On top of a sewing machine's arm, an M6 screw sets the pressure on the cloth. The operator turns it by hand, and it must then stay put under vibration at 1,200 stitches a minute. I need the part that locks it, also worked by fingers alone.

The screw stands upright through a clearance hole in a painted cast cover and threads into the arm below. Round it the cover has a flat, raised seat 21 mm across. Nothing else fastens the cover, so the part must hold that down too. At the lowest setting 18 mm of thread is free above that seat. Hands are oily and sometimes gloved. The locking force is only what fingers can give. One goes on each machine, 300 a year.

A nut run down against the cover's seat jams the screw's thread, and that is all the locking a finger-set screw needs. The same nut holds the cover down on the arm. To be gripped with oily fingers it is knurled, 17 mm in diameter over a band 5 mm high.

Under the knurled head I leave a neck, 13 mm across and 3 mm high. It sits well inside the 21 mm seat and lifts the head off the cover, so fingertips get round the knurl without scraping the paint.

The whole nut is 9 mm high, half the thread that is free, and it is tapped M6 right through. That is far more thread than finger torque needs, but it keeps the nut square on the screw. It is turned, knurled and tapped from free-cutting steel bar in one setting, with 0.5 mm chamfers on the head's rims, and blackened against rust.

The part in CadQuery (millimetres):

```python
"""Lock nut."""

import cadquery as cq


def make_knurled_nut(d, neck):
    head = (
        cq.Workplane("XY")
        .workplane(offset=3)
        .circle(d / 2)
        .extrude(6)
        .edges("%CIRCLE")
        .chamfer(0.5)
    )
    return (
        cq.Workplane("XY")
        .circle(neck / 2)
        .extrude(3)
        .union(head)
        .faces(">Z")
        .workplane()
        .hole(6)
    )


result = make_knurled_nut(17, 13)
```
